- Catches drops from 96 pipette tips while the pipetting head is parked over it.
- The tips hang in 12 × 8 at 9 mm pitch, so the outer ones are 99 × 63 mm apart, centred over the tray.
- The tray stands on two posts, 110 mm apart along its length and centred. Their flat tops are 8 mm across and tapped M4.
- With the head raised, the ends of 90 mm tips pass at least 15 mm above the post tops.
- A loose felt pad, 122 × 82 × 2 mm, lies in the tray and is replaced when soiled. It has an 8 mm hole at each post.
- It carries only the pad and drops of reagent, and is wiped with 70% ethanol.
- 150 a year, with no budget for moulds.

At 150 a year without a mould, a shallow tray is quickest milled from a block. Acetal cuts cleanly and withstands ethanol and wiping.

The pocket is 124 × 84 mm, which gives the felt pad 1 mm all round. It reaches 12.5 mm beyond the outer tips along its length and 10.5 mm across, so a drop that falls slightly aside still lands inside.

It is 5 mm deep. The 4 mm heads of the M4 screws stay below the rim, and there is 3 mm of wall above the pad. With a 3 mm floor the tray is 8 mm high, 7 mm below the passing tips. The pocket's corners have a 6.5 mm radius, so a 12 mm cutter can run round them.

The two 4.5 mm screw holes go through the floor and are not sealed. The pad has to soak up the drops; the tray is no reservoir.

The part in build123d (millimetres):

```python
"""Drip tray."""

from build123d import *

CLEAR = {3: 3.4, 4: 4.5, 5: 5.5, 6: 6.6}
RIGHT = (1, 0, 0)
BACK = (0, 1, 0)
UP = (0, 0, 1)
BELOW = (Align.CENTER, Align.CENTER, Align.MAX)
CUT = Mode.SUBTRACT


def grid(du, dv, at=(0, 0), nu=2, nv=2):
    return [(at[0] + du * (i - (nu - 1) / 2), at[1] + dv * (j - (nv - 1) / 2)) for i in range(nu if du else 1) for j in range(nv if dv else 1)]


def on(way, level, points=((0, 0),)):
    """Places on the face that looks along way; the points are the other two coordinates, in the order x, y, z."""
    k = [abs(v) for v in way].index(1)
    return [Location(Plane((*p[:k], level, *p[k:]), x_dir=BACK if k == 0 else RIGHT, z_dir=way)) for p in points]


TRAY_SCREWS = grid(110, 0)


def holes(spots, d, depth):
    with Locations(*spots):
        Cylinder(d / 2, depth, align=BELOW, mode=CUT)


with BuildPart() as p:
    with BuildSketch():
        RectangleRounded(130, 90, 8)
    extrude(amount=8)
    with BuildSketch(Plane.XY.offset(8)):
        RectangleRounded(124, 84, 6.5)
    extrude(amount=-5, mode=CUT)
    holes(on(UP, 3, TRAY_SCREWS), CLEAR[4], 3)

result = p.part
```
